Beside the beam of an electron microscope, a thin disc electrode has to be held apart from the earthed metal carrier around it, and this part does the insulating. The carrier has a round seat 14 mm across, its flat floor 11.5 mm from the beam, with an 11 mm window through the middle; the electrode, 13 mm across and 0.5 mm thick, lies over the window on the side away from the beam, and the seat is only 1.8 mm deep at its shallowest. Expect up to 500 V, high vacuum and stray electrons, which charge any insulator that they reach; the yearly need is 200.

A flat ring between seat floor and electrode does the whole job. PEEK insulates, gives off little gas in vacuum and turns cleanly from rod, so no mould is needed for so small a ring.

The outside is 13.9 mm, which centres the ring in the 14 mm seat with 0.05 mm of play at the radius. The hole is 11.8 mm, larger than the 11 mm window, so the ring's edge sits 0.4 mm back behind the metal rim, where fewer stray electrons reach it. The 13 mm electrode still rests on a band 0.6 mm wide.

Thickness is 0.8 mm. With the electrode that makes 1.3 mm, inside the 1.8 mm seat, and 500 V across it is only about 0.6 kV/mm. The electrode must be centred when it is fixed, because the plain ring has no lip to locate it; centred, it clears the seat wall by 0.5 mm, the narrowest gap, at about 1 kV/mm.

The part in build123d (millimetres):

```python
"""Electrode ring."""

from build123d import *

HERE = Location()
ADD = Mode.ADD
CUT = Mode.SUBTRACT


def several(one):
    return list(one) if isinstance(one, (list, tuple)) else [one]


ELECTRODE_RING = (13.9, 11.8, 0.8)


def rod(d, z0, z1, at=HERE, mode=ADD):
    with Locations(*[p * Pos(0, 0, (z0 + z1) / 2) for p in several(at)]):
        Cylinder(d / 2, abs(z1 - z0), mode=mode)


def bore(d, z0, z1, at=HERE):
    rod(d, z0, z1, at, CUT)


def tube(d, inside, length):
    with BuildPart() as piece:
        rod(d, 0, length)
        bore(inside, 0, length)
    return piece.part


result = tube(*ELECTRODE_RING)
```
